Small pulley on the motor that drives a soft serve beater. Lengths are from the shaft's shoulder.

- Motor shaft: 19 mm, 40 mm long, with a 6 mm wide parallel key.
- Belt: ribbed, PJ section to ISO 9982, ten ribs at 2.34 mm, centred at 24 mm.
- Driven pulley: 270 mm across. The motor runs at 1,400 rpm and the beater needs about 233 rpm.
- Torque: 7.5 N m running, 14 N m at worst.
- It must not creep along the shaft. Nothing may stand out past the belt's inner surface, and the shaft's end stays clear.
- Dry, behind a guard, but in a cold machine where moisture condenses.
- 200 a year.

1,400 to 233 rpm is 6:1, so the pulley is 270 / 6 = 45 mm across. It is 38 mm long, 2 mm short of the shaft's end.

Ten grooves, 2 mm deep with 40° between their flanks, are centred at 24 mm. The first starts at 12.5 mm. That leaves a plain band near the shoulder for an M6 set screw at 8 mm, a quarter turn from the key. A 12 mm screw on the shaft ends 1 mm below the surface.

The keyway is broached 2.8 mm above the 19 mm bore. Under the grooves 8.2 mm of metal remains over it. At 14 N m the key pushes with about 1,500 N.

I choose C45 for the key's flank and the grooves, which the belt rubs all day. It is turned from bar and blackened, a modest guard against condensation.

CAD program (CadQuery, mm):

```python
"""Motor pulley."""

import math
import cadquery as cq


def row(count, pitch, middle=0):
    return [middle + (k - (count - 1) / 2) * pitch for k in range(count)]


BARREL_Y = (-38, 220)
COVER_Y = BARREL_Y[1] - 5
COVER_L = 45
BULKHEAD_Y, BULKHEAD_T = COVER_Y + COVER_L, 2
CARTRIDGE_Y = BULKHEAD_Y + BULKHEAD_T
CARTRIDGE_L = 68
KEY = 6
PULLEY_Y = CARTRIDGE_Y + CARTRIDGE_L
PULLEY_L = 33
PULLEY_W = 28
PINION_D = 45
BELT_RIBS = 10
RIB_PITCH = 2.34
BELT_Y = PULLEY_Y + PULLEY_L - PULLEY_W / 2
MOTOR_Y = 325
MOTOR_SHAFT = 19
MOTOR_SHAFT_L = 40

KEYWAY = 2.8  # above the bore
RIB_ZS, RIB_DEPTH, RIB_FOOT = row(BELT_RIBS, RIB_PITCH, BELT_Y - MOTOR_Y), 2, 0.4
RIB_MOUTH, PINION_SET_Z = RIB_FOOT + 2 * RIB_DEPTH * math.tan(math.radians(20)), 8

bore, rim, top = MOTOR_SHAFT / 2, PINION_D / 2, MOTOR_SHAFT_L - 2
floor = rim - RIB_DEPTH

# The turned outline as (radius, z), with the end chamfers and the belt grooves
outline = [(bore, 0.6), (bore + 0.6, 0), (rim - 0.5, 0), (rim, 0.5)]
for z in RIB_ZS:
    outline += [
        (rim, z - RIB_MOUTH / 2),
        (floor, z - RIB_FOOT / 2),
        (floor, z + RIB_FOOT / 2),
        (rim, z + RIB_MOUTH / 2),
    ]
outline += [(rim, top - 0.5), (rim - 0.5, top), (bore + 0.6, top), (bore, top - 0.6)]

pulley = cq.Workplane("XZ").polyline(outline).close().revolve(360, (0, 0), (0, 1))

keyway = (
    cq.Workplane("XY")
    .center(MOTOR_SHAFT / 2 + KEYWAY - 3, 0)
    .rect(6, KEY)
    .extrude(MOTOR_SHAFT_L)
)

# A cross hole from the axis out through the +y side
set_screw = cq.Workplane("XZ", origin=(0, 0, PINION_SET_Z)).circle(6 / 2).extrude(-PINION_D)

result = pulley.cut(keyway).cut(set_screw)
```
